Switchgear is wired on the bench and then put into a chiller's electrical box as one unit. Design what carries it. The datum is the centre of the box's four M4 standoffs, seen from the front.

- The standoffs are 276 mm apart across and 322 mm up, and stand 10.8 mm out from the rear wall. The box is 307.6 mm wide inside.
- M4 screws from the front hold: a breaker (pattern 25 × 90, centre 109, 45); an inverter (60 × 131, centre −110, 59); and three rails or ducts, with pairs at −53.5 and 50.5, 74; −106.5 and 118.5, −106; −50.5 and 47, −31.
- Cables come through the rear wall between x −110 and 109 at heights of 154 to 159, and at x −134, heights −129 and −91.
- Load: 4.5 kg, and 6 N·m from a forced breaker handle.
- It must conduct to earth.
- 400 a year.

Everything is screwed on from the front, so a flat plate will do, with threads cut straight into it. Galvanised DX51D, 2 mm thick, holds nearly three turns of an M4. Its zinc protects it without paint, which would insulate it from the earthed box.

It measures 296 × 338 mm and leaves nearly 6 mm to the box's wall on each side. Fourteen tapped holes take the devices; their screw ends have the standoffs' 10.8 mm behind the plate. Four 4.5 mm holes at the corners fit the standoffs.

The cables shape the outline. A notch 256 mm wide and 30 mm deep in the upper edge lets the top row through, leaving a 20 mm ear at each corner for its screw. A second notch, 73 mm high, opens the left edge for the lower two.

A forced handle's 6 N·m puts 6000 / (4 × 46.7) = 32 N on each breaker screw. Laser cutting makes outline and holes in one pass, and only the threads are tapped after it.

The part in FreeCAD (millimetres):

```python
"""Mounting plate."""

import FreeCAD as App
import Part
from FreeCAD import Vector

SIDES = (-1, 1)
M4 = (4, 0.7)
CLEAR_M4 = 4.5
CONTROL_X, HANDLE_Z = 109, 766
PANEL_X, PANEL_ZS, PANEL_T = 148, (552, 890), 2  # mounting plate
PANEL_NOTCH = (128, 30)  # half its width, and its depth: the cables come in here
BREAKER_HOLES = (25, 90)
INVERTER = (-110, 780)
INVERTER_HOLES = (60, 131)
UPPER_RAIL, LOWER_RAIL, DUCT = (-1.5, 795, 144), (6, 615, 265), (-1.75, 690, 137.5)  # x, z, length; the duct ends short of the inverter's air
GROMMET_D, BOX_GROMMETS = 25, [(-134, 592), (-134, 630)]  # x and z in the rear wall


def front(x, z):
    """A place on the plate, whose y runs up from its middle."""
    return Vector(x, z - sum(PANEL_ZS) / 2, 0)


def corners(place, size):
    return [place + Vector(u * size[0] / 2, v * size[1] / 2, 0) for u in SIDES for v in SIDES]


BREAKER_AT, INVERTER_AT = front(CONTROL_X, HANDLE_Z), front(*INVERTER)
M4X8 = {
    "panel": corners(Vector(), (2 * PANEL_X - 20, PANEL_ZS[1] - PANEL_ZS[0] - 16)),
    "rails": [front(x + s * (length / 2 - 20), z) for x, z, length in (UPPER_RAIL, LOWER_RAIL, DUCT) for s in SIDES],
    "inverter": corners(INVERTER_AT, INVERTER_HOLES),
}
M4X12 = {
    "breaker": corners(BREAKER_AT, BREAKER_HOLES),
}


def pad(size, r, zs, place=Vector()):
    """A rectangle with round corners, from one height to another."""
    height = zs[1] - zs[0]
    box = Part.makeBox(size[0], size[1], height, place + Vector(-size[0] / 2, -size[1] / 2, zs[0]))
    return box.makeFillet(r, [e for e in box.Edges if e.BoundBox.ZLength > height / 2])


def holes(d, screws):
    """Holes for these screws, right through the plate."""
    return [Part.makeCylinder(d / 2, PANEL_T + 2, place - Vector(0, 0, 1)) for place in screws]


high, (low, upper) = PANEL_ZS[1] - PANEL_ZS[0], [front(*place) for place in BOX_GROMMETS]
through = (-1, PANEL_T + 1)
plate = pad((2 * PANEL_X, high), 3, (0, PANEL_T))
plate = plate.cut(pad([2 * v for v in PANEL_NOTCH], 5, through, Vector(0, high / 2, 0)))
plate = plate.cut(pad((2 * (PANEL_X + low.x) + GROMMET_D, upper.y - low.y + GROMMET_D + 10), 5, through, Vector(-PANEL_X, (low.y + upper.y) / 2, 0)))
plate = plate.cut(holes(CLEAR_M4, M4X8["panel"]))
plate = plate.cut(holes(M4[0], M4X8["rails"] + M4X8["inverter"] + M4X12["breaker"]))

result = plate.removeSplitter()
Part.show(result)
```
